- Job: hold the deck of a small indoor robot 124 mm above its floor plate, face to face.
- Below: steel plate, 4 mm, with a 6.6 mm hole on the post's axis for an M6 screw that enters the post by 12 mm.
- Above: 5052-H32 aluminium deck, 5 mm, also with a 6.6 mm hole. An M6 screw or stud enters by 7 to 11 mm.
- Each M6 joint is tightened to about 6 kN.
- Load: people lift the 55 kg robot by the floor plate, so one post may see 540 N along its axis.
- Room: at two of the posts a plastic wall comes within 6.4 mm of the axis.
- Dry indoor air, with some dirt from the floor.
- 24,000 a year.

The lifting load is small: 540 N over the 85 mm² left round the thread is 6 MPa. The soft deck under the clamped end settles the diameter. A 12 mm post with 0.5 mm chamfers bears on 61 mm² round the 6.6 mm hole, so 6 kN gives about 99 MPa. A 10 mm post would leave 29 mm² and 205 MPa, beyond the yield of 5052-H32. The wall at 6.4 mm allows nothing much larger than 12 mm.

The post is a length of 12 mm bright bar, so its outside needs no turning. Each end is faced to give 124 mm, chamfered, drilled 23 mm deep and tapped M6 for 18 mm, which clears the longest screw. Both ends are alike, so it can't be fitted upside down. Free-cutting steel suits 48,000 tapped holes a year, and blackening is enough for dry indoor air.

The part in OpenSCAD (millimetres):

```openscad
// Base post.

$fn = 96;

POST_L = 124;
POST_D = 12;

END_THREAD = 18;
POST_DRILL = 23;
POST_CHAMFER = 0.5;
TAPPED_END = [[0, POST_DRILL + 2.5 / tan(59)], [2.5, POST_DRILL], [2.5, END_THREAD], [3, END_THREAD], [3, 0]]; // M6

r = POST_D / 2;
c = POST_CHAMFER;
end = concat(TAPPED_END, [[r - c, 0], [r, c]]);

rotate_extrude()
    polygon(concat(
        end,
        [for (i = [len(end) - 1 : -1 : 0]) [end[i][0], POST_L - end[i][1]]]
    ));
```
